Behind this cover sit a robot's main computer and wiring; service staff take it off first. Heights from the floor, other sizes from the body's upright axis.
- Skin: radius 172.5 at 192 high, 111 at 268, 95.5 at 390, 100 at 558. It covers the rear half between 192 and 558.
- A fixed roof ring of radius 167 lies inside its foot, with its top at 194.8.
- Frame brackets offer M4 threads at ±68, 48 behind the axis, 312 and 490 high.
- The front cover meets it on the middle plane. A tongue 1.3 thick, along the inner half of its wall, reaches 3 past that plane from 198 to 554 high. It must not spring inward.
- The computer, 404 to 500 high, gives off about 5 W.
- Knocks from trolleys; wiped daily. 3,000 a year.

Service decides the fixing: four M4 screws straight from behind, into the brackets. Each sits in a sunk well with a 9 mm bore, so no head stands out of the skin and a plain driver reaches it. The wells, vents and shell all point rearward, so the PC-ABS moulding leaves a simple two-part tool. The wall is 2.8 mm, for knocks.

At the side seams the inner half of the wall is cut back to receive the front cover's tongue. That stops the tongue moving outward only. To stop it springing inward, eight ribs, four on each side, reach 6 mm past the seam and pass 0.1 mm behind the front cover's wall. The two skins then stay flush between the screws.

For the 5 W inside, air enters through ten slots round 400 mm high and leaves through ten round 510, so it rises past the computer. The slots are about 25 mm wide and 2.6 mm high, too narrow for a finger.

CAD program (CadQuery, mm):

```python
"""Torso rear."""

import math
import cadquery as cq

SIDES = (-1, 1)
CLEAR = {2: 2.4, 3: 3.4, 4: 4.5, 5: 5.5, 6: 6.6, 8: 8.5}  # clearance holes


def tan(degrees):
    return math.tan(math.radians(degrees))


WALL = 2.8  # base and torso
SEAM = 0.3
LAP = 3
LAP_PLAY = 0.1
DRAFT = 1
WELL_BORE, WELL_WALL, WELL_FLOOR = 9, 1.8, 2.5  # sunk seats of the cover screws
SLIT_TOP = 192
TORSO_SIDE = [(175.5, 186), (172.5, SLIT_TOP), (162, 207), (146, 223), (127, 243), (111, 268), (100.5, 300), (96.3, 340), (95.5, 390), (97.3, 460), (100.2, 550), (102.2, 650), (103, 700), (103, 740)]
BELT_Z = 558  # the white shells end here
BRACKET_Z = (312, 490, 620)
BRACKET_X = 68
BRACKET_Y = 48
VENT_Z = (400, 510)
SEAM_RIBS, SEAM_RIB, SEAM_LAP = (340, 410, 470, 540), (14, 1.1), 6
TORSO_LAP = (SLIT_TOP + 6, BELT_Z - 4)

AFT = (0, 1, 0)


def cone(x, y, z, d, length, draft=DRAFT):
    """A drafted pin of diameter d that points aft from its place."""
    pin = cq.Solid.makeCone(d / 2, d / 2 + length * tan(draft), length, cq.Vector(x, y, z), cq.Vector(*AFT))
    return cq.Workplane(obj=pin)


def slab(x=(-400, 400), y=(-400, 400), z=(-400, 1400)):
    return cq.Workplane().box(x[1] - x[0], y[1] - y[0], z[1] - z[0], centered=False).translate((x[0], y[0], z[0]))


def tapered(at, w, h, r, length, draft=DRAFT):
    """A drafted block with round corners, w by h at its place, that points aft."""
    grow = length * tan(draft)
    near = cq.Sketch().rect(w, h).vertices().fillet(r).reset()
    far = cq.Sketch().rect(w + 2 * grow, h + 2 * grow).vertices().fillet(r + grow).reset()
    return (
        cq.Workplane(cq.Plane(origin=at, xDir=(1, 0, 0), normal=AFT))
        .placeSketch(near, far.moved(cq.Location(cq.Vector(0, 0, length))))
        .loft(ruled=True)
    )


TORSO_CURVE = cq.Edge.makeSpline([cq.Vector(r, z) for r, z in TORSO_SIDE])


def torso_r(z):
    low, high = 0.0, 1.0
    for _ in range(40):
        middle = (low + high) / 2
        if TORSO_CURVE.positionAt(middle).y < z:
            low = middle
        else:
            high = middle
    return TORSO_CURVE.positionAt(low).x


def torso_body(inset=0):
    points = []
    for k in range(41):
        u = (k / 40) ** 1.5
        p, t = TORSO_CURVE.positionAt(u), TORSO_CURVE.tangentAt(u)
        points.append((p.x - t.y * inset, p.y + t.x * inset))
    return (
        cq.Workplane("XZ")
        .spline(points)
        .lineTo(0, points[-1][1])
        .lineTo(0, points[0][1])
        .close()
        .revolve(360, (0, 0, 0), (0, 1, 0))
    )


def seam_lap(heights, play=0):
    """The inner half of the wall behind the side seams: a tongue on the front cover, a rebate in the rear one."""
    return torso_body(WALL / 2 + LAP_PLAY - play).intersect(
        slab(y=(-SEAM, LAP + 3 * play), z=(heights[0] - 3 * play, heights[1] + 3 * play))
    )


shell = (
    torso_body()
    .intersect(slab(y=(SEAM / 2, 300), z=(SLIT_TOP, BELT_Z)))
    .cut(torso_body(WALL))
    .cut(seam_lap(TORSO_LAP, LAP_PLAY))
)

# Sunk screw seats
within = torso_body(WALL / 2)
for z in BRACKET_Z[:2]:
    for s in SIDES:
        x = s * BRACKET_X
        shell = (
            shell.union(cone(x, BRACKET_Y, z, WELL_BORE + 2 * WELL_WALL, 45).intersect(within))
            .cut(cone(x, BRACKET_Y + WELL_FLOOR, z, WELL_BORE, 45))
            .cut(cone(x, BRACKET_Y - 1, z, CLEAR[4], WELL_FLOOR + 2))
        )

# they keep the front shell's tongue in the rebate
rib_limit = torso_body(WALL - SEAM)
tongue_room = slab(y=(-20, LAP + 1)).cut(torso_body(WALL + LAP_PLAY))
for z in SEAM_RIBS:
    for s in SIDES:
        rib = tapered((s * (torso_r(z) - WALL), -SEAM_LAP, z), *SEAM_RIB, 0.4, 42, 0.6)
        shell = shell.union(rib.intersect(rib_limit).cut(tongue_room))

# Two columns of air slots through the rear wall
for z in VENT_Z:  # air comes in below the computer and leaves above it
    for s in SIDES:
        for k in range(5):
            shell = shell.cut(tapered((s * 15, 85, z + 7 * (k - 2)), 25, 2.3, 1, 20))

result = shell
```
